- This piece lies between a welding robot's aluminium foot and its steel stand. It keeps welding current out of the robot's earth.
- The foot is Ø149 and flat. The stand's top plate is at the potential of the work.
- On a Ø132 circle, M8 bolts pass at 0°, 90°, 180° and 270°, and Ø8 ceramic pins at 45° and 225°. The pins do the locating. Flanged insulating bushes in the top plate keep the steel bolts, their washers and nuts off the stand.
- At least 5 mm of surface path between foot and stand at the outer edge, where spatter and grinding dust settle and are brushed off.
- Each bolt clamps with about 16 kN and must stay tight. The robot's tipping moment reaches 410 N m.
- The stand's magnets rise beside it, from 110 mm off the centre.
- Yearly need: 600.

The plate must insulate and also stay stiff under four tight bolts. Phenolic laminate does both. A soft plastic would creep and let the bolts go slack.

Sheet 2 mm thick is enough between the faces, but its edge alone would give only a 2 mm surface path. So the plate is Ø157 and stands 4 mm proud of the foot all round. Ledge and edge together give 6 mm, in a place that can be seen and brushed. At a radius of 78.5 mm it stays clear of the magnets.

Six Ø9 holes pass bolts and pins with 0.5 mm all round. The pins locate foot and stand directly, so none of these holes needs a close fit. The outline and all holes are cut from sheet in one setting on the mill.

The part in CadQuery (millimetres):

```python
"""Insulating plate."""

import math
import cadquery as cq

CLEAR = {2: 2.4, 2.5: 2.9, 3: 3.4, 4: 4.5, 5: 5.5, 6: 6.6, 8: 9}
INSULATOR_D, INSULATOR_T = 157, 2  # its edge stands clear of the foot, where spatter is seen and brushed off
FOOT_PCD = 132


def polar(r, angle):
    return r * math.cos(math.radians(angle)), r * math.sin(math.radians(angle))


def bolt_circle(pcd, angles):
    """Spots on a circle: at the given angles."""
    return [polar(pcd / 2, a) for a in angles]


TOP_PLATE_HOLES = {"foot bolts": bolt_circle(FOOT_PCD, (0, 90, 180, 270)),
                   "dowels": bolt_circle(FOOT_PCD, (45, 225))}

result = (
    cq.Workplane("XY")
    .circle(INSULATOR_D / 2)
    .extrude(INSULATOR_T)
    .faces(">Z")
    .workplane(origin=(0, 0, INSULATOR_T))
    .pushPoints([spot for spots in TOP_PLATE_HOLES.values() for spot in spots])
    .hole(CLEAR[8])
)
```
